Two levers in a tool changer's cam box are joined by a link. One of these pins sits at each end of it.
- Lever: 16 mm hole, at least 13 mm deep. The pin stays fixed in it.
- Link: 10 mm thick, with a needle bearing 20 x 26 x 10 that has no inner ring. It needs 0.3 mm of side play on each face and must not slide off.
- Room: the box's cover is 14 mm from the lever's face.
- Load: 4.5 kN across the pin at the link's middle (estimate), reversing.
- Motion: the link swings to and fro once per tool change, for one million changes, in an oil bath or its splash.
- Number: 600 a year, two per unit.

The needles roll directly on the pin, so its surface must be hard while the core stays tough under a reversing load. That calls for 16MnCr5, turned, case-hardened and ground.

Three steps do the work:

- **Shank, 16.03 x 13 mm:** 0.03 mm over the hole, so it holds by its press fit.
- **Journal, 19.99 x 10.6 mm:** the link's 10 mm plus 0.3 mm on each side. Its shoulder stops against the lever, which sets this play without measuring.
- **Head, 28 x 2.5 mm:** keeps the link on. It ends 13.1 mm from the lever and leaves 0.9 mm to the cover.

The shank is the weakest section. The load acts 5.3 mm from the lever's face, so bending there is 4,500 x 5.3 / 404 = 59 MPa.

The model, in build123d:

```python
"""Link pin."""

from build123d import *

def long(steps):
    """Turned pieces are lists of steps (diameter, length), from z = 0 up."""
    return sum(length for _, length in steps)


EDGE = 0.5
WEB_T = 13
LINK_T = 10
LINK_FLOAT = 0.3
PIN_HOLE = 16
LINK_PIN = [(PIN_HOLE + 0.03, WEB_T), (19.99, LINK_T + 2 * LINK_FLOAT), (28, 2.5)]


def outline(steps, bore=False, edge=EDGE):
    """Corners (r, z) of a stepped shaft or bore, its outside edges chamfered."""
    side, z, corners = -1 if bore else 1, 0, []
    for k, (d, length) in enumerate(steps):
        before, after = [n not in range(len(steps)) or side * (d - steps[n][0]) > 2.4 * edge for n in (k - 1, k + 1)]
        corners += [(d / 2 - side * edge, z), (d / 2, z + edge)] if before else [(d / 2, z)]
        z += length
        corners += [(d / 2, z - edge), (d / 2 - side * edge, z)] if after else [(d / 2, z)]
    return corners


def turned(steps, bore=None, edge=EDGE):
    inside = outline(bore, bore=True) if bore else [(0, 0), (0, long(steps))]
    with BuildSketch() as half:
        Polygon(*outline(steps, edge=edge), *inside[::-1], align=None)
    revolve(Plane.XZ * half.face(), Axis.Z)


with BuildPart() as pin:
    turned(LINK_PIN)

result = pin.part
```
